- Twenty of these a year close the left side of a loading machine's upper cabinet, around a pair of doors.
- Measure y back from the cabinet's front and z up from the floor.
- Front and rear walls, already in place, take y 0 to 1.5 and 1,198.5 to 1,200. The roof's top is at z 1,735; the lower cabinet's top is at z 765.
- Behind the part is a welded steel tube frame with 5 mm corner radii. Its door opening runs from y 31.5 to 855.5 and from z 795 to 1,545. Both doors close against each other, with no post between them.
- The doors lie flush with the tubes and swing out to 132 degrees; pivots are 23 mm inside the opening and 11 mm deep.
- It carries no machine load. Indoor use, wiped down often.

With the frame taking all load, this is a flat 1.5 mm DC01 sheet, laser cut, stitch welded from inside and coated together with the hood. Two strips can't be reached from inside, because they lie wholly on their tubes: the 24.5 mm one in front of the window and the 23 mm one below it. These are stitched along the window's edge, with flat 1.5 mm fillets that don't stand above the sheet, so that the doors still clear them.

It is 1,196 mm long and goes between the front and rear walls, whose sheets cover its ends. Only the front and rear then show a sheet edge at the corners. Its top ends level with the roof, and its foot stays 2 mm above the lower cabinet so that the tubes do the seating.

The walls stand 1,197 mm apart. A sheet of that length would have no play to go in, so this one stops 0.5 mm short of the wall at each end. If the welded frame has come out short, the ends must lose more, and the window stays where it is.

One window serves both doors, since they meet without a post. It is 834 x 760 mm, 5 mm larger than the frame's opening on each side. The sheet thus ends where the tubes' flat faces end, and a door folded back to 132 degrees clears its edge. Behind the window, 337.5 mm of plain sheet closes the rear of the side.

The part in FreeCAD (millimetres):

```python
"""Hood left."""

import FreeCAD as App
import Part
from FreeCAD import Vector


HEIGHT = 1735
DEPTH = 1200
STEP_Z = 765
LINTEL_Z = 1545
HOOD_TUBE = 30
SKIN = 1.5
SIDE_DOORS = 824
H_FRONT = (SKIN, SKIN + HOOD_TUBE)
H_STEP = (STEP_Z, STEP_Z + HOOD_TUBE)
H_DOOR_POST = (H_FRONT[1] + SIDE_DOORS, H_FRONT[1] + SIDE_DOORS + HOOD_TUBE)
# The room that the piece takes in the machine: x0, x1, y0, y1, z0, z1
HOOD_LEFT = (0, SKIN, SKIN + 0.5, DEPTH - SKIN - 0.5, STEP_Z + 2, HEIGHT)  # 0.5 of play at each end, to go in between the walls


def block(x0, x1, y0, y1, z0, z1):
    return Part.makeBox(x1 - x0, y1 - y0, z1 - z0, Vector(x0, y0, z0))


part = block(*HOOD_LEFT)
part = part.cut(block(0, SKIN, H_FRONT[1] - 5, H_DOOR_POST[0] + 5, H_STEP[1] - 5, LINTEL_Z + 5))

# The piece's origin is its middle.
x0, x1, y0, y1, z0, z1 = HOOD_LEFT
result = part.translated(Vector(x0 + x1, y0 + y1, z0 + z1) * -0.5)
Part.show(result)
```
